- Datum: the rear face of a joint module's motor housing, 70 mm across with a 57.04 bore and eight M3 threads on a 62 circle. This part closes it and carries what lies behind. The motor's stator ends 1.5 ahead of the datum.
- Rear rotor bearing 20 × 27 × 4, from 1.2 ahead of the datum to 2.8 behind it, with a 0.5 wave washer behind it.
- Brake magnet 45 × 6, bore 23, front face 5 behind; two M2.5 threads on a 39 circle. It holds 0.7 N m.
- Behind the magnet, turning parts up to 44 mm across.
- Round circuit board, 56 mm, seated 17 behind; three M2 screws on a 51 circle. Solder joints stand out of its front at 90, 160, 243 and 270°, near the rim.
- End cap: bore 57, face 14.5 behind, held by four M3 screws that reach the housing. Some modules hang by their rear from an arm link, whose four M3 screws pass between these into the housing too.
- Motor and brake leads pass to the board at 135°, 25.5 mm out; the brake's comes from the magnet's side.
- 500 a year.

Five neighbours share one axis here, so one turned ring of 6061 locates them all. The front spigot and the 27 mm bearing seat are cut in one chucking, which lines the rear bearing up with the motor.

The seat is 4.5 mm deep: the bearing slides in it, and the wave washer behind takes out its play. A 1.7 mm web parts it from the brake's pocket. The two M2.5 screws pass farther out, where the wall is 6.2 mm thick, with sunk heads. The pocket is 45.2 mm wide and runs through to the rear, so the turning parts have 0.6 mm all round.

A rear spigot, 56.96 × 2.5, centres the cap, and its end is the board's seat. Three gaps are milled in it for the four solder joints, which would otherwise touch metal; those at 243 and 270° share one. A 7 mm hole lets the leads through. It breaks into the pocket, 6.2 mm wide, which the brake's lead needs beside the magnet and on its way in from behind; but behind the magnet nothing in the ring then keeps the leads off the turning parts. So, once the ring is on the housing and before those parts go in, both leads are bedded in thick epoxy along the hole's outer side, over the 6 mm from magnet to board. Leads and epoxy stay 2 mm clear of the turning parts, and none may run onto the magnet's rear face, which does the braking. To part ring and motor again, the epoxy has to be cut. Of eight plain holes, four pass the cap's long screws, so one set clamps the whole stack; the other four are for an arm link's screws.

CAD program (build123d, mm):

```python
"""Brake seat. The datum, the housing's rear face, is z = -56; behind it is toward -z."""

import math
from collections import namedtuple
from build123d import *

FIT = 0.04  # off every spigot
PITCH = {2: 0.4, 2.5: 0.45, 3: 0.5, 4: 0.7, 5: 0.8, 6: 1, 8: 1.25, 26: 1.5}
CLEAR = {2: 2.4, 2.5: 2.9, 3: 3.4, 4: 4.5, 5: 5.5, 6: 6.6, 8: 9}
HEAD_BORE = {2.5: 5, 3: 6, 4: 7.5, 5: 9.5, 6: 11, 8: 14}
BODY_D = 70
REAR_PCD = 62
Z_REAR_BEARING = -54.8
Z_SEAT = -56
Z_BRAKE = -61
Z_CAP = -70.5
Z_BOARD = -73
STATOR_D = 57
REAR_BEARING = (20, 27, 4)
BRAKE_D = 45
BRAKE_BORE = 23
BRAKE_PCD = 39
DRIVER_PCD = 51
DRIVER_ANGLE = 67.5
LEAD_R = 25.5
LEAD_ANGLE = 135
SOLDER_PADS = {"motor": (90, 15), "brake": (160, 9), "data out": (243, 16), "out": (270, 12)}
CASE_ANGLES = (90, 270)
FLIP = Rot(180, 0, 0)
Bore = namedtuple("Bore", "at way d depth tap sink sink_depth cone ream through")


def polar(r, angle):
    return r * math.cos(math.radians(angle)), r * math.sin(math.radians(angle))


def circle_of(pcd, angles, z=0, down=False):
    """Places on a bolt circle. A screw or a hole goes in along each place's -z."""
    return [Pos(*polar(pcd / 2, a), z) * (FLIP if down else Pos()) for a in angles]


def every(count, start=0):
    return [start + 360 * k / count for k in range(count)]


def axis_of(place):
    return Plane(place).z_dir


def block(x0, x1, y0, y1, z0, z1):
    return Solid.make_box(x1 - x0, y1 - y0, z1 - z0, Plane((x0, y0, z0)))


def outline(points, plane=Plane.XY):
    """A polygon whose corners may carry a radius as a third number."""
    face = Face(Wire.make_polygon([p[:2] for p in points]))
    for p in (p for p in points if len(p) > 2):
        face = face.fillet_2d(p[2], [min(face.vertices(), key=lambda v: math.dist((v.X, v.Y), p[:2]))])
    return plane * face


def turned(profile):
    """The solid of a half section: diameter, z."""
    return Solid.revolve(outline([(d / 2, *rest) for d, *rest in profile], Plane.XZ), 360, Axis.Z)


def drill(part, spots, d, depth, tap=0, sink=0, sink_depth=0, cone=0, ream=False, through=True):
    """Holes in the part being built. tap: thread length; sink: counterbore; cone: countersink. A blind hole ends in the drill's point."""
    core, full = (d - PITCH[d], tap) if tap else (d - 0.2, depth - 0.5) if ream else (d, 0)
    mouth = [(sink, 0), (sink, -sink_depth), (d, -sink_depth)] if sink else [(cone, 0), (d, (d - cone) / 2)] if cone else [(d, 0)]
    end = [(d, -depth), (0, -depth)] if through else [(d, -full), (core, -full)] * bool(full) + [(core, -depth), (0, -depth - 0.3 * core)]
    tool = turned([(0, 0), *mouth, *end])
    add([spot * tool for spot in spots], mode=Mode.SUBTRACT)
    part.bores = getattr(part, "bores", []) + [Bore(tuple(s.position), tuple(-axis_of(s)), d, depth, tap, sink, sink_depth, cone, ream, through) for s in spots]


def clearance(part, spots, m, depth, sunk=0):
    drill(part, spots, CLEAR[m], depth, sink=HEAD_BORE[m] if sunk else 0, sink_depth=sunk)


def tapped(part, spots, m, depth, through=False):
    drill(part, spots, m, depth if through else depth + 3 * PITCH[m], tap=depth, through=through)


def finished(part):
    """The solid, with the list of its holes for the shop."""
    part.part.bores = getattr(part, "bores", [])
    return part.part


def board_spots(z):
    return circle_of(DRIVER_PCD, every(3, DRIVER_ANGLE), z, down=True)


_, seat, width = REAR_BEARING
spigot, floor = STATOR_D - FIT, Z_REAR_BEARING - width - 0.5
with BuildPart() as part:
    add(turned([(seat + 1, Z_REAR_BEARING), (spigot - 0.8, Z_REAR_BEARING), (spigot, Z_REAR_BEARING - 0.4), (spigot, Z_SEAT), (BODY_D - 1, Z_SEAT), (BODY_D, Z_SEAT - 0.5), (BODY_D, Z_CAP + 0.5), (BODY_D - 1, Z_CAP),
                (spigot, Z_CAP), (spigot, Z_BOARD + 0.4), (spigot - 0.8, Z_BOARD), (BRAKE_D + 1.2, Z_BOARD), (BRAKE_D + 0.2, Z_BOARD + 0.5), (BRAKE_D + 0.2, Z_BRAKE), (BRAKE_BORE, Z_BRAKE), (BRAKE_BORE, floor),
                (seat, floor), (seat, Z_REAR_BEARING - 0.5)]))
    clearance(part, circle_of(REAR_PCD, every(8, 22.5), Z_SEAT), 3, Z_SEAT - Z_CAP)
    clearance(part, circle_of(BRAKE_PCD, CASE_ANGLES, Z_REAR_BEARING), 2.5, Z_REAR_BEARING - Z_BRAKE, sunk=2.5)
    tapped(part, board_spots(Z_BOARD), 2, 5.5)
    drill(part, circle_of(2 * LEAD_R - 3, [LEAD_ANGLE], Z_REAR_BEARING), 7, Z_REAR_BEARING - Z_BOARD)  # motor and brake leads, bedded in epoxy along its outer side
    add([Rot(0, 0, angle) * block(18, 30, -width / 2, width / 2, Z_BOARD, Z_CAP) for angle, width in SOLDER_PADS.values()], mode=Mode.SUBTRACT)  # for the leads' solder joints

result = finished(part)
```
